- Joins a servo motor's plain shaft to the sun gear of a planetary stage, through a sealed wall. The motor must come off without opening the gears.
- Datum: the motor's mounting face; distances run towards the gears, in mm.
- Motor shaft: 19 diameter, reaching 35.
- Clamp ring: 22 bore, from 6 to 16. A 2 mm pin in it, at 11, stands in the part's slit and sets the ring's angle.
- Bearing 6805 (25 × 37 × 7) from 20.5 to 27.5, held on the shaft by a snap ring on the motor side.
- Lip seal for a 25 shaft, from 29.3 to 36.3, pushed on from the gear side.
- Sun gear: 10 bore, from 39.7 to 50.7, with a 3 × 3 × 10 key.
- The planet carrier's 25 mouth surrounds the part from 37.
- 7.2 N m peak, 4,500 rpm at most. 1,000 a year.

Four fits have to run true to each other: motor shaft, bearing, seal and sun. One turned piece of pre-hardened 42CrMo4 holds them all, and its seats and bore are ground in one holding.

At the motor end the sleeve is only 1.5 mm thick and slit on both sides for 12 mm, so the clamp ring can close it on the shaft. The 19 mm bore ends 0.5 mm beyond the shaft's tip. A solid floor then keeps grease from the motor.

The bearing sits between a 28 mm collar and a snap-ring groove. Beyond the collar lies the seal's track, induction hardened because the lip rubs at up to 5.9 m/s. A 25° cone from 22 to 25 mm opens the lip as the seal goes on.

The sun's stub is 10.02 mm across for a light press, with a milled keyway.

CAD program (build123d, mm):

```python
"""Coupling. z runs along its axis toward the motor, whose mounting face is at z = 155; the brief's distances are 155 - z."""

from build123d import *

TIGHT = 0.01  # a journal over its bearing's bore, k5, or a close slide under its H7 bore
EDGE = 0.3
INPUT_BEARING = (25, 37, 7)
INPUT_SEAL = (25, 40, 7)
SUN_FROM, SUN_TO, SUN_BORE, SUN_PRESS = 104.3, 115.3, 10, 0.02
KEY_W = 3
KEY_L = 10
KEY_SINK = 1.8
KEY_AT = 45
MOTOR_FACE = 155
SHAFT_D = 19
SHAFT_L = 35
INPUT_AT = 127.5
INPUT_END = INPUT_AT + INPUT_BEARING[2]
SHAFT_CLIP = (24.2, 1.2, 1.3, 1.5)
COLLET_D, COLLET_FROM, COLLET_TO, COLLET_SLIT, SLIT_FROM, COUPLING_FLOOR = 22, 139, 150, 2.2, 138, MOTOR_FACE - SHAFT_L - 0.5
LIP_LEAD_D, LIP_LEAD_FROM, TRACK_FROM, TRACK_TO, INPUT_COLLAR_D = 22, 116.4, 119.6, 126.2, 28  # a cone of 25 degrees opens the seal's lip, as DIN 3760 asks
COUPLING_OUT = [(SUN_BORE + SUN_PRESS, SUN_FROM, EDGE), (SUN_BORE + SUN_PRESS, SUN_TO), (LIP_LEAD_D, SUN_TO, EDGE), (LIP_LEAD_D, LIP_LEAD_FROM), (INPUT_SEAL[0], TRACK_FROM), (INPUT_SEAL[0], TRACK_TO),
                (INPUT_COLLAR_D, TRACK_TO, EDGE), (INPUT_COLLAR_D, INPUT_AT, EDGE), (INPUT_BEARING[0] + TIGHT, INPUT_AT), (INPUT_BEARING[0] + TIGHT, COLLET_FROM, EDGE),
                (COLLET_D - TIGHT, COLLET_FROM), (COLLET_D - TIGHT, COLLET_TO, EDGE)]
COUPLING_IN = [(0, SUN_FROM), (0, COUPLING_FLOOR), (SHAFT_D, COUPLING_FLOOR), (SHAFT_D, COLLET_TO, EDGE)]
ON_FLOOR = (Align.CENTER, Align.CENTER, Align.MIN)


def outline(outside, inside=None):
    """The closed half section (radius, z) of a turned piece, with its chamfers cut."""
    ring = outside + (inside or [(0, outside[0][1]), (0, outside[-1][1])])[::-1]
    points = []
    for before, here, after in zip(ring[-1:] + ring[:-1], ring, ring[1:] + ring[:1]):
        at = Vector(here[0] / 2, here[1])
        ends = [at + (Vector(p[0] / 2, p[1]) - at).normalized() * here[2] for p in (before, after)] if len(here) > 2 else [at]
        points += [(p.X, p.Y) for p in ends]
    return points


def section(outside, inside=None, grooves=(), inner_grooves=()):
    """The sketch that is revolved about z. A groove is (root diameter, from z, width)."""
    with BuildSketch(Plane.XZ) as half:
        Polygon(*outline(outside, inside), align=None)
        for root, z, width in grooves:
            with Locations((root / 2, z)):
                Rectangle(10, width, align=Align.MIN, mode=Mode.SUBTRACT)
        for root, z, width in inner_grooves:
            with Locations((0, z)):
                Rectangle(root / 2, width, align=Align.MIN, mode=Mode.SUBTRACT)
    return half.sketch


def radial(r, z, angle=0):
    """A place at radius r whose own z points outward."""
    return Rot(0, 0, angle) * Pos(r, 0, z) * Rot(0, 90, 0)


KEY = radial(SUN_BORE / 2 - KEY_SINK, (SUN_FROM + SUN_TO) / 2, KEY_AT)

with BuildPart() as coupling:
    revolve(section(COUPLING_OUT, COUPLING_IN, [(SHAFT_CLIP[0], INPUT_END, SHAFT_CLIP[2])]), Axis.Z)
    with BuildSketch(KEY):
        SlotOverall(KEY_L, KEY_W)
    extrude(amount=KEY_W, mode=Mode.SUBTRACT)
    with Locations((0, 0, SLIT_FROM)):
        Box(2 * COLLET_D, COLLET_SLIT, COLLET_TO - SLIT_FROM, align=ON_FLOOR, mode=Mode.SUBTRACT)

result = coupling.part
```
